The knives of an overhead-line isolator are swung by one long shaft, which turns in the two side cheeks of a welded steel frame. The cheeks are too thin to hold its bearings, and this part makes up for that.

1. Each cheek is 3 mm mild steel with a 38 mm hole. The cheeks' inner faces are 960 mm apart.
2. The bearing is a flanged bronze bush for a 25 mm shaft, 32 mm outside. The 39 mm flange lies outside the cheek, and 16.5 mm of the bush reach inwards from the cheek's outer face.
3. On the right, a sector turning with the shaft runs against the bush's inner end.
4. A 10 mm stop plate is fitted round the right-hand one and cut to suit it.
5. A lever's 500 N at 330 mm, held by a stop at 34 mm, load the right bush with up to 5.5 kN.
6. Yearly need is 1,200, two per frame.

A 3 mm cheek would hold only a fifth of the bush's length. A turned steel ring, welded inside the cheek, supports it over 16 mm.

The ring is 42 mm outside and 13 mm long. A spigot of 37.8 mm, as long as the cheek is thick, centres it in the 38 mm hole and ends flush, so that the bush's flange finds a flat seat. The bush then stands 0.5 mm out of the inner end. The turning sector runs on bronze there and never touches the ring.

Mild steel welds well to the cheek. The load asks for little: 5.5 kN on a seat of 32 x 16 mm is 11 MPa.

What matters is that both bearings, almost a metre apart, lie in line, and welding would spoil that. The rings are turned with a pilot bore only. Once the frame is welded, both are bored to 32 mm in one setting. A wall of 5 mm remains in the ring, and 2.9 mm in the spigot, which the cheek surrounds.

The part in FreeCAD (millimetres):

```python
"""Cheek boss. Its spigot centres it in the cheek; both bosses are bored in line after welding, H7 for the bushes.

z = 0 is the cheek's inner face, and z points into the frame; the cheek's outer face is z = -3.
"""

import FreeCAD as App
import Part
from FreeCAD import Vector

SHEET = 3  # box, isolator frame, levers; also their inside bend radius
END_PLAY = 0.5
CUT_PLAY = 0.2  # of a turned piece in a laser-cut hole
FRAME_X = 480
KNIFE_T = 5
ISO_BUSH_D = 32
CHEEK_HOLE = 38
INTERLOCK_X = 464
SECTOR_X = INTERLOCK_X - KNIFE_T / 2
FAR = 600


def bar(d, z0, z1, edge=0.5):
    """A round bar, chamfered at both ends."""
    rod = Part.makeCylinder(d / 2, z1 - z0, Vector(0, 0, z0))
    return rod.makeChamfer(edge, [e for e in rod.Edges if isinstance(e.Curve, Part.Circle)])


CHEEK_BOSS_D, CHEEK_BOSS_L = 42, FRAME_X - SECTOR_X - KNIFE_T - END_PLAY

cheek_boss = bar(CHEEK_HOLE - CUT_PLAY, -SHEET, 1)
cheek_boss = cheek_boss.fuse(bar(CHEEK_BOSS_D, 0, CHEEK_BOSS_L))
cheek_boss = cheek_boss.cut(Part.makeCylinder(ISO_BUSH_D / 2, 2 * FAR, Vector(0, 0, -FAR)))

result = cheek_boss.removeSplitter()
Part.show(result)
```
